We need the gripping part of a screw-in side handle for a small air grinder. Measure from the seat on the tool's head, outward along the handle.

The seat is a 17 mm flat with an M8 hole, 14 mm deep. The handle is supplied with a steel M8 x 40 hexagon bolt and an M8 flange nut (17 mm flange, 1.2 mm thick, 8 mm high, 13 mm across flats). The nut's flange rests on the seat at 0; the bolt's head starts at 28 mm and its end stands 12 mm into the tool. Your part must hold both without letting them turn.

A gloved hand pulls sideways with up to 200 N at 46 mm. The hand must not slide toward the head, where the disc runs. The guard lies 36 mm or more to one side of the handle's axis. Expect oil, grit and drops. We build 20,000 a year.

Bolt and nut have to be locked in for good, so I mould the handle in PVC directly round them. Their hexagons stop them turning, with no later assembly.

The plastic starts 1.2 mm out from the seat, level with the nut's flange. Steel therefore bears on the tool, and tightening does not squeeze plastic that would creep. The bolt's head sits 28 mm up, so the pull passes into steel over a long bond and not at the flange alone.

A 49 mm flange stops the hand sliding inward and stays at least 11.5 mm clear of the guard. Beyond it the grip swells to about 26 mm, narrows to 21 mm and widens again at the end, which keeps a glove from slipping off. The whole is 95 mm long.

A solid bar this thick would cool slowly and sink. A tapered core, 14 mm at the open end, runs in to 36 mm and leaves walls of roughly 4 to 7 mm.

The model, in CadQuery:

```python
"""Side handle."""

import math

import cadquery as cq

STUD_D = 8
HANDLE_L, HANDLE_FLANGE_R, HANDLE_BORE = 95, 24.5, 14
HANDLE_FLOOR, BOLT_L, BOLT_SEAT, HANDLE_NUT = 36, 40, 28, (17, 1.2, 8)  # the nut's flange, flange height and height; it bears on the tool's seat
HEX_D = 13 / math.cos(math.pi / 6)


def outline(points):
    """A face through (u, v) corners; a third number rounds that corner."""
    corners = [p[:2] for p in points]
    sketch = cq.Sketch().polygon(corners + corners[:1])
    for u, v, radius in (p for p in points if len(p) == 3):
        sketch = sketch.reset().vertices(cq.selectors.NearestToPointSelector((u, v, 0))).fillet(radius)
    return sketch.reset()


def turned(profile):
    """An (r, z) outline revolved about z."""
    return cq.Workplane("XZ").placeSketch(outline(profile)).revolve(360, (0, 0, 0), (0, 1, 0))


HANDLE_HOLLOW = [(0, HANDLE_FLOOR), (HANDLE_BORE / 2 - 0.8, HANDLE_FLOOR, 2), (HANDLE_BORE / 2, HANDLE_L), (0, HANDLE_L)]


def make_bolt():
    head = cq.Workplane("XY").polygon(6, HEX_D).extrude(5.3)
    shank = cq.Workplane("XY").circle(STUD_D / 2).extrude(-BOLT_L)
    return head.union(shank)


handle = turned([(0, HANDLE_NUT[1]), (HANDLE_NUT[0] / 2, HANDLE_NUT[1]), (HANDLE_FLANGE_R, 2, 1), (HANDLE_FLANGE_R, 4.8, 1), (10.2, 7, 8), (13.6, 41, 150),
                 (10.3, 79, 60), (10.8, 87, 8), (12.3, HANDLE_L - 3, 2), (12, HANDLE_L, 1), (0, HANDLE_L)])
handle = handle.cut(turned(HANDLE_HOLLOW))
handle = handle.cut(cq.Workplane("XY").polygon(6, HEX_D).extrude(HANDLE_NUT[2]))
handle = handle.cut(make_bolt().translate((0, 0, BOLT_SEAT)))

result = handle
```
